Four posts carry two linear modules, and each post needs a seat on top. Taking the seat's middle as datum, the 101.6 mm square steel post, of 6.35 mm wall, stands underneath with its centre 30 mm off along the module at the front posts, and 52 mm off the other way at the rear ones. Two upright ribs, 6.35 mm thick and 30 mm each side of the centreline, support the longer overhang up to 125 mm from the post. The module is 140 mm wide and is held by four M6 screws on 44 x 200 mm, over 50 mm square shims, and the screws reach about 6.6 mm into the seat. Expect some 500 N downward from the moving bridge. The yearly need is 120.

I weld the seat to its steel post, and it must still end up flat enough to shim on, so it is S235 flat bar, sawn and faced. The stock width of 139.7 mm matches the module. A length of 312 mm leaves 31 mm beyond the shims, whose outer edges lie 125 mm from the middle.

At 15 mm thick the plate has more depth for the four M6 threads than the screws use. It is symmetrical, with the threads on 44 x 200 mm about its own middle. So one part serves front and rear posts, although they stand off centre by different amounts. The holes are drilled and tapped only after the post is welded, and the shims take up what the welding has drawn.

All four are blind holes, made from the top. Right through, two of them would come down on the post's wall at the rear posts, 48 mm from its centre, and at every post two would come out 1.8 mm from a rib, where its weld lies. They are tapped 9 mm deep, which is still more than the 6.6 mm that the screws reach, and drilled 11.5 mm deep. The drill's point goes 1.5 mm further and leaves 2 mm of the plate whole.

CAD program (CadQuery, mm):

```python
"""Post head."""

import cadquery as cq

CAPITAL_W = 139.7
CAPITAL_L = 312
CAPITAL_T = 15
CAPITAL_HOLES = 200
MOUNT_Y = 22
PITCH = {6: 1}


def corners(a, b):
    return [(i * a / 2, j * b / 2) for i in (-1, 1) for j in (-1, 1)]


def tapped(body, points, d, depth):
    """Blind threads, drilled two and a half pitches deeper."""
    return (
        body.faces(">Z").workplane()
        .pushPoints(points).hole(d, depth)
        .faces(">Z").workplane()
        .pushPoints(points).hole(round(d - PITCH[d], 1), depth + 2.5 * PITCH[d])
    )


head = cq.Workplane("XY").box(CAPITAL_W, CAPITAL_L, CAPITAL_T, centered=(True, True, False))
head = tapped(head, corners(2 * MOUNT_Y, CAPITAL_HOLES), 6, 9)  # blind, clear of the post's wall and the ribs' welds

result = head
```
